Grinding wheels sit in holders that are pushed up a taper on the spindle's nose. This nut does the pushing, and friction on the taper then drives the wheel.

Measured forward from the taper's small end, the shaft has a 3 mm relief, then 12.7 mm of 1/2-13 UNC right-hand thread, and ends at 15.7 mm. The holder stands up to 1 mm past the taper's small end, so that the nut presses on it alone, and its hole is about 18.2 mm across there. The user tightens the nut to 30 N·m with an ordinary inch wrench, which gives about 12 kN of thrust, and removes it at every wheel change. Nothing should stand out more than 2 mm beyond the shaft's tip, as the nose works close to the bottom of blind bores. Expect coolant and grit. We make 200 a year.

A plain hexagon will not do. At 11/16 in (17.5 mm) across flats, it is narrower than the 18.2 mm hole and would bear only on its corners. So the nut has a collar 23 mm across and 5 mm thick. Inside its chamfer the collar bears on about 120 mm², and 12 kN makes that 100 MPa, which a steel holder can take.

The nut is 15.7 mm long, so it ends at most 1 mm beyond the shaft's tip and uses the full 12.7 mm of thread, one diameter. The rest of its length is hexagon, with the corners chamfered at the outer end.

It is turned and tapped from 42CrMo4, strong enough for repeated tightening. The flats are then milled and the nut is blackened.

The model, in build123d:

```python
"""Wheel nut."""

from build123d import *

INCH = 25.4
EDGE = 0.5  # broken edges
NOSE_THREAD = (INCH / 2, INCH / 13, 10.8)  # 1/2-13 UNC
NOSE_THREAD_L = INCH / 2
RUN_OUT = 3
NUT_AF, NUT_L, COLLAR_D, COLLAR_T = 11 / 16 * INCH, NOSE_THREAD_L + RUN_OUT, 23, 5


def corner(d, z, way, size=EDGE):
    """Chamfer of an outside diameter that begins (way 1) or ends (way -1) at z."""
    return [(d - 2 * size, z), (d, z + way * size)][::way]


def turned(outside, inside=(), grooves=()):
    with BuildPart() as body:
        with BuildSketch(Plane.XZ):
            Polygon(*[(d / 2, z) for d, z in [*outside, *inside[::-1]]], align=None)
            for section in grooves:
                Polygon(*[(d / 2, z) for d, z in section], align=None, mode=Mode.SUBTRACT)
        revolve(axis=Axis.Z)
    return body.part


NUT_OUTSIDE = [*corner(COLLAR_D, 0, 1), *corner(COLLAR_D, COLLAR_T, -1), (NUT_AF + 3, COLLAR_T), (NUT_AF + 3, NUT_L - 1), (NUT_AF - EDGE, NUT_L)]

with BuildPart() as nut:
    add(turned(NUT_OUTSIDE, [(NOSE_THREAD[0], 0), (NOSE_THREAD[0], NUT_L)]))
    with BuildSketch(Plane.XY.offset(COLLAR_T)):
        Circle(COLLAR_D / 2)
        RegularPolygon(NUT_AF / 2, 6, major_radius=False, mode=Mode.SUBTRACT)
    extrude(amount=NUT_L, mode=Mode.SUBTRACT)

result = nut.part
```
